The nose of a small floor robot rests on this roller, which turns in a swivelling cup.

Take the middle of its pin as datum. The pin is hardened steel, 2 mm in diameter, level, and 11.5 mm above the floor. The cup surrounds it with an upright round well, 26.5 mm across at the pin's height and 26.1 at its roof, which is 12.5 mm above the pin.

Allow 10 N of load and 0.3 m/s, on hard floors and carpet, with dust and hair about and no oil. The cup swivels under load, so the roller must turn on the spot without scrubbing hard. A light mark for a motion sensor will be put on the tread later; leave the tread plain. 60,000 are needed each year.

Acetal runs dry on steel and resists wear, so the roller needs no bush. The pin's height fixes the diameter at 23 mm.

The tread is a barrel, 16.6 mm wide, which falls by 1.6 mm in radius toward each end. It touches a hard floor near its middle and swivels easily. The shape also lets the ends fit the round well: their corners lie 12.9 mm from the centre, 0.3 mm inside its wall.

The hub is 25.2 mm long and keeps the roller central, with about 0.4 mm at each end. Only the middle 6 mm of the bore fits closely, at 2.1 mm; it opens to 2.3 mm outward. The pressure there is 10 / (2 x 6) = 0.8 MPa.

A 2 mm web joins hub and tread. The thickest section is where it meets the tread, about 3.9 mm; the 2 mm web sets in about a quarter of that section's time, so the mould must feed it directly, through three pin gates in the corner between web and tread, and hold its pressure until it has set, or the tread sinks at its middle. The injection mould parts across the middle, and the barrel gives draft both ways.

The model, in OpenSCAD:

```openscad
// Caster roller. The origin is the middle of the pin, which is level in use but lies along z here.

$fn = 96;

caster_d = 23;

r = caster_d / 2;

tread_h = 8.3;       // half the width of the tread
tread_drop = 1.6;    // crown of the tread, from its middle to its edges
tread_r = (tread_h^2 + tread_drop^2) / (2 * tread_drop);
tread_a = asin(tread_h / tread_r);
tread_steps = 24;

fillet_r = 1;

tread = [
    for (i = [0 : tread_steps])
        let (a = tread_a * (2 * i / tread_steps - 1))
            [r - tread_r + tread_r * cos(a), tread_r * sin(a)]
];

module profile() {
    // Round the inner corners, where the web meets the rim and the pin
    offset(r = -fillet_r)
        offset(delta = fillet_r)
            polygon(concat(tread, [
                [r - 3, 8.3], [r - 3.1, 1], [2.7, 1], [2.5, 12.6],
                [1.15, 12.6], [1.05, 3], [1.05, -3], [1.15, -12.6],
                [2.5, -12.6], [2.7, -1], [r - 3.1, -1], [r - 3, -8.3]
            ]));
}

rotate_extrude()
    profile();
```
